This housing tilts between a robot's wrist cheeks and carries the tool gearbox. Origin: wrist centre; x toward the tool, y along the tilt axis.

- Drive: fixed body 128 mm, from y = 41 outward; output 104 mm at y = 36, twelve M8 on a 72 circle from −y, 15° off vertical. Peak 450 N m.
- Fixed 90 mm journal on −y: bearing 90×115×13 at 31 to 44, seal 90×110×8 inboard. A steel ring, twelve M4 on 129, also 15° off, grips the outer ring.
- Tool gearbox, x = 108: pilot 90, eight M5 on 106, first 22.5° from vertical; 42 mm bearings from x = 60.
- Gauge holder: two M5 at x = 89 and 99, on a flat 55 mm off the x axis, 45° up toward −y. Gauge pin, 6 mm, at x = 94, y = 59.
- Bevel gears in oil; M16×1.5 plugs above and below.
- Cheeks: 128 apart, 104 within 74 mm of the axis.
- 800 yearly; light.

The part is a hollow drum with a nose, so it is sand cast in A356 round one core and milled from both sides and at the nose.

The core leaves a room of about 102 mm, open toward −y. The drive screws go in there through the bearing, and the fixed journal in its seal then closes it. A 12 mm wall stands before the drive. Its screw heads are sunk 5 mm on wide hardened washers. At a friction of 0.15 the peak needs 450 / 0.036 / 0.15 = 83 kN, about 7 kN a screw.

The body is 100 mm wide, 2 mm clear of the cheek boss on +y. On −y the drum is milled back to y = −43.8, which leaves 8.2 mm to the boss for the steel ring and its screw heads. The nose stays at 98 mm or less beside the bosses and flares to 118 mm only beyond them, for the gearbox.

Warm aluminium outgrows a steel bearing. Its seat is therefore 0.03 mm tight and only 12.8 mm deep, so the ring stands 0.2 mm proud and is clamped by the steel ring. In the nose, a 42 mm bore ends at a shoulder at x = 60, which locates the input bearings.

The model, in CadQuery:

```python
"""Swivel housing."""

import math
import cadquery as cq

STOCK = 3
DRAFT = 2
PRESS = 0.01
EDGE = 0.5
CLOSE = 0.02  # play of a pilot that centres a gear, and of a bearing ring or hub that slides or is bonded
PITCH = {4: 0.7, 5: 0.8}  # ISO 261
CORE = {4: 3.3, 5: 4.2}
CLEAR = {8: 9}  # ISO 273
BEARING = {"6004": (20, 42, 12), "61818": (90, 115, 13)}
SWIVEL_SEAL = (90, 110, 8)
WASHER = {8: (8.4, 15, 1.6)}  # hardened, and so wide that they press the light alloy with 155 MPa at most
NOTCH_D = 6
NOTCH_L = 8
PLUG_M = 16
PLUG_PITCH = 1.5
WASHER_ROOM = 1
CLAMP_GAP = 0.2
WAVE_BODY = 128
WAVE_OUTPUT, WAVE_OUTPUT_Z, WAVE_OUTPUT_PCD, WAVE_OUTPUT_SCREWS, WAVE_PILOT = 104, 32, 72, 12, 3
A6_SEAT = 108
A6_BODY = 118
A6_PCD = 106
A6_PILOT = 90
CHEEK_SEAT = 68
SWIVEL_R, SWIVEL_HALF, SWIVEL_ROOM, SWIVEL_WALL_Y, SWIVEL_NOSE, A6_BEARING_X = 74, 50, 104, 24, 84, 60
SWIVEL_BEARING_Y = 44
SWIVEL_RING_PCD = 129
HOLDER_ANGLE = 45
HOLDER_SEAT = 55
HOLDER_FIXING = (89, 99)
EAR_R = 94


def facing(origin, way, x_dir=None):
    """A place whose z points along way, which is upright or level."""
    return cq.Location(cq.Plane(origin, x_dir or ((1, 0, 0) if abs(way[2]) == 1 else (0, 0, 1)), way))


UP = (0, 0, 1)
DOWN = (0, 0, -1)
NEAR = (0, 1, 0)
FAR = (0, -1, 0)
AHEAD = (1, 0, 0)


def up(z):
    return cq.Location((0, 0, z))


def polar(r, angle):
    return r * math.cos(math.radians(angle)), r * math.sin(math.radians(angle))


def evenly(count, first=0):
    return [first + k * 360 / count for k in range(count)]


def ring(at, pcd, angles):
    return [at * cq.Location((*polar(pcd / 2, a), 0)) for a in angles]


def radial(r, angle, z):
    return facing((*polar(r, angle), z), (*polar(1, angle), 0))


def lean(height, draft=DRAFT):
    return abs(height) * math.tan(math.radians(draft))


ALONG = facing((0, 0, 0), AHEAD)
SWIVEL_NEAR, SWIVEL_FAR, SWIVEL_FACE = facing((0, 0, 0), NEAR), facing((0, 0, 0), FAR), ALONG * up(A6_SEAT)
A5_OUTPUT_Y = CHEEK_SEAT - WAVE_OUTPUT_Z
SWIVEL_RING_FACE = SWIVEL_FAR * up(SWIVEL_BEARING_Y - CLAMP_GAP)
SWIVEL_BEARING_DEPTH = BEARING["61818"][2] - CLAMP_GAP
HOLDER_PLACES = [ALONG * radial(HOLDER_SEAT, HOLDER_ANGLE, x) for x in HOLDER_FIXING]


def spun(*points):
    """A solid of revolution about z through (radius, z) points."""
    return cq.Workplane("XZ").polyline(points).close().revolve(360, (0, 0, 0), (0, 1, 0)).val()


def cone(r, z0, z1, draft=DRAFT):
    """A drafted round of radius r at z0 that widens toward z1."""
    return spun((0, z0), (r, z0), (r + lean(z1 - z0, draft), z1), (0, z1))


def hole(d, depth, thread=0, thread_depth=0, sink=0, sink_depth=0, point=0):
    """A hole with its thread, counterbore or spot face and drill point."""
    r, top = d / 2, 0.5
    line = [(0, top), (sink / 2, top), (sink / 2, -sink_depth)] if sink else [(0, top)]
    line += [(thread / 2, line[-1][1]), (thread / 2, -thread_depth), (r, -thread_depth)] if thread else [(r, line[-1][1])]
    return spun(*line, (r, -depth), (0, -depth - point))


def tapped(m, depth):
    return hole(CORE[m], depth + 3 * PITCH[m], m, depth, point=CORE[m] / 2 * math.tan(math.radians(20)))


def seat(at, d, depth, above=0, fit=False):
    """A round seat; one that fits has a lead-in chamfer."""
    r = d / 2
    mouth = [(r, -EDGE), (r + 2 * EDGE, EDGE), (0, EDGE)] if fit else [(r, above + 1), (0, above + 1)]
    return spun((0, -depth), (r, -depth), *mouth).moved(at)


def skim(at, length, width, height=2 * STOCK):
    """The machining stock to take off a face."""
    return cq.Workplane("XY").box(length, width, height, centered=(True, True, False)).val().moved(at)


def outline(circles):
    """A side outline (x, z) bounded by circles (x, y, r), anticlockwise, and their tangents."""
    runs = []
    for (x0, y0, r0), (x1, y1, r1) in zip(circles, circles[1:] + circles[:1]):
        heading = math.atan2(y1 - y0, x1 - x0) + math.asin((r0 - r1) / math.hypot(x1 - x0, y1 - y0))
        out = math.sin(heading), -math.cos(heading)
        runs.append(((x0 + out[0] * r0, y0 + out[1] * r0), (x1 + out[0] * r1, y1 + out[1] * r1)))
    wire = cq.Workplane("XZ").moveTo(*runs[0][0])
    for (_, b), (c, _) in zip(runs, runs[1:] + runs[:1]):
        wire = wire.lineTo(*b).tangentArcPoint(c, relative=False)
    return wire.close()


def swivel_skin():
    r = A6_BODY / 2
    nose = spun((0, 50), (48, 50), (49, SWIVEL_NOSE - 6), (r, SWIVEL_NOSE + 2), (r, A6_SEAT + STOCK), (0, A6_SEAT + STOCK))
    return (
        outline([(0, 0, SWIVEL_R), (88, -20, 12), (88, 20, 12)])
        .extrude(SWIVEL_HALF, taper=DRAFT)
        .faces("<Y").edges().fillet(4)
        .mirror("XZ", union=True)
        .union(nose.moved(ALONG))
        .cut(cone(WAVE_BODY / 2 + 2, A5_OUTPUT_Y + WAVE_PILOT, SWIVEL_HALF + 1).moved(SWIVEL_NEAR))
        .cut(skim(HOLDER_PLACES[1], 40, 60))
    )


def swivel_core():
    return cone(SWIVEL_ROOM / 2 - 1, -SWIVEL_WALL_Y, SWIVEL_HALF, 1.5).moved(SWIVEL_FAR)


swivel = (
    swivel_skin()
    .cut(swivel_core())
    .cut(skim(SWIVEL_FACE, 130, 130))
    .cut(seat(SWIVEL_NEAR * up(A5_OUTPUT_Y + WAVE_PILOT), WAVE_OUTPUT, WAVE_PILOT, fit=True))
    .cut(seat(SWIVEL_RING_FACE, 2 * SWIVEL_R + 2, 0, SWIVEL_HALF - SWIVEL_BEARING_Y + CLAMP_GAP))
    .cut(seat(SWIVEL_RING_FACE, BEARING["61818"][1] - 3 * PRESS, SWIVEL_BEARING_DEPTH, fit=True))
    .cut(seat(SWIVEL_RING_FACE * up(-SWIVEL_BEARING_DEPTH), SWIVEL_SEAL[1], SWIVEL_SEAL[2] + 0.5, fit=True))
    .cut(seat(SWIVEL_FACE, A6_PILOT, 5, fit=True))
    .cut(seat(SWIVEL_FACE * up(-5), 39, 57))
    .cut(seat(SWIVEL_FACE * up(-5), BEARING["6004"][1] + CLOSE, A6_SEAT - A6_BEARING_X - 5, fit=True))
)

for shape, places in (
    (hole(CLEAR[8], 15, sink=WASHER[8][1] + WASHER_ROOM, sink_depth=5),
     ring(SWIVEL_FAR * up(-SWIVEL_WALL_Y), WAVE_OUTPUT_PCD, evenly(WAVE_OUTPUT_SCREWS, 15))),
    (tapped(4, 10), ring(SWIVEL_RING_FACE, SWIVEL_RING_PCD, evenly(12, 15))),
    (tapped(5, 13), ring(SWIVEL_FACE, A6_PCD, evenly(8, 22.5))),
    (tapped(5, 15), HOLDER_PLACES),
    (hole(NOTCH_D, NOTCH_L + 1), [facing((EAR_R, A6_BODY / 2, 0), NEAR, AHEAD)]),
    (hole(PLUG_M - PLUG_PITCH, 25, PLUG_M, 14), [facing((0, 0, way[2] * SWIVEL_R), way) for way in (UP, DOWN)]),
):
    for at in places:
        swivel = swivel.cut(shape.moved(at))

result = swivel
```
